We need the end structure of a 100 mm satellite, the same piece at front and rear, two a year. Datum is the cube's centre: x across, z up, y outward through this piece.

- Panels seat at y = 48.4, x = ±48.4 and z = ±48.4. Their M2.5 screws arrive at x ±44, z ±38 on the outer face, and at y 45, z ±44 on both side edges.
- Four cross ribs end at y = 42.4, spanning |x| 33 to 48.4 and |z| 40 to 48.4. M2.5 screws along y hold them at x ±37, z ±44.6.
- Circuit boards reach y = 43 and |x| = 37 there.
- At one end a 3.5 mm thick arming tab passes at x -44.8, z 2.45. Its two barbs, ±9.4 mm from its axis, must catch at y = 41.4 and pass when pinched in 1.9 mm.

A tether bracket may pull one outer-face screw outward with 320 N. The piece must carry earth from the ribs to that bracket. Range -30 to 70 °C.

Everything that meets this piece is flat and square, so it is a 96.8 mm square ring milled from 7 mm 6061-T6 plate in two set-ups, with one more for each drilled edge.

The 82.8 by 80 mm window lets the boards' edges reach in. It leaves posts 7 mm wide and rails 8.4 mm high, enough for M2.5 threads from the face and from the edge.

A 1 mm step across each rail receives the rib ends at y = 42.4. Its shoulders on the posts locate the ribs in height, so the screws mainly clamp. Those screws are countersunk, because a panel lies flat over them.

The tab's slot is 4 by 17 mm. Each barb therefore overlaps its end by 0.9 mm, and clears it once pinched. The slot leaves walls of only 1.4 and 1.6 mm in the post. Both frames have it, so one piece serves both ends.

The frame is anodised, with ledges and threads masked to keep the earth path bare.

The model, in FreeCAD:

```python
"""Side frame. The origin is the middle of its inner face, at the brief's y = 41.4; x here is the brief's -x, y is its z (up) and z is its y (outward)."""

import FreeCAD as App
import Part
from FreeCAD import Vector

BOTH = (1, -1)
SCREW, SCREW_CLEAR, SINK_D = 2.5, 2.9, 5.6
TAP_DRILL = {2: 1.6, 2.5: 2.05, 3: 2.5, 4: 3.3}
CUBE = 100
HALF = CUBE / 2
BOARD_T = 1.6
INNER = HALF - BOARD_T
SCREW_U, SCREW_V, SIDE_SCREW_V = 44, 38, 45
POST, RAIL, LEDGE, WINDOW_R = 7, 8.4, 1, 3
FRAME_IN = INNER - POST
STACK_END = INNER - RAIL
RIB_SCREW_X, RIB_SCREW_Z = 37, 44.6
EDGE_TAP, EDGE_DRILL = 7.2, 8.2
SPACER_L = 9
PITCH = SPACER_L + BOARD_T
IMAGING_Z = -STACK_END + SPACER_L
CONTROL_Z = IMAGING_Z + PITCH
POWER_Z = CONTROL_Z + PITCH
TRAY_Z = POWER_Z + PITCH
SWITCH_T = 5.3
PULL_X = -44.8
PULL_W = 7
PULL_PLAY = 0.15
PULL_Z = TRAY_Z + SWITCH_T - PULL_PLAY - PULL_W / 2
PULL_SLOT = (4, 17, 1.3)


def centred_box(width, height, depth, x=0, y=0):
    return Part.makeBox(width, height, depth, Vector(x - width / 2, y - height / 2, 0))


def rounded_box(width, height, radius, depth, x=0, y=0):
    box = centred_box(width, height, depth, x, y)
    corners = [e for e in box.Edges if e.BoundBox.ZLength > depth / 2]
    return box.makeFillet(radius, corners)


frame = centred_box(2 * INNER, 2 * INNER, POST)
frame = frame.cut(rounded_box(2 * FRAME_IN, 2 * STACK_END, WINDOW_R, POST))
frame = frame.cut(rounded_box(*PULL_SLOT, POST, -PULL_X, PULL_Z))

for v in BOTH:  # the ribs sit on these ledges
    frame = frame.cut(centred_box(CUBE, RAIL, LEDGE, 0, v * (STACK_END + RAIL / 2)))

for u in BOTH:
    for v in BOTH:
        frame = frame.cut(Part.makeCylinder(SCREW / 2, POST, Vector(u * SCREW_U, v * SCREW_V, 0)))
        x, y = u * RIB_SCREW_X, v * RIB_SCREW_Z
        frame = frame.cut(Part.makeCylinder(SCREW_CLEAR / 2, POST, Vector(x, y, 0)))
        frame = frame.cut(Part.makeCone(0, SINK_D / 2, SINK_D / 2, Vector(x, y, POST - SINK_D / 2)))

for side in BOTH:
    for v in BOTH:
        start = Vector(side * INNER, v * SCREW_U, SIDE_SCREW_V - FRAME_IN)
        inward = Vector(-side, 0, 0)
        frame = frame.cut(Part.makeCylinder(SCREW / 2, EDGE_TAP, start, inward))
        frame = frame.cut(Part.makeCylinder(TAP_DRILL[SCREW] / 2, EDGE_DRILL, start, inward))

result = frame
Part.show(result)
```
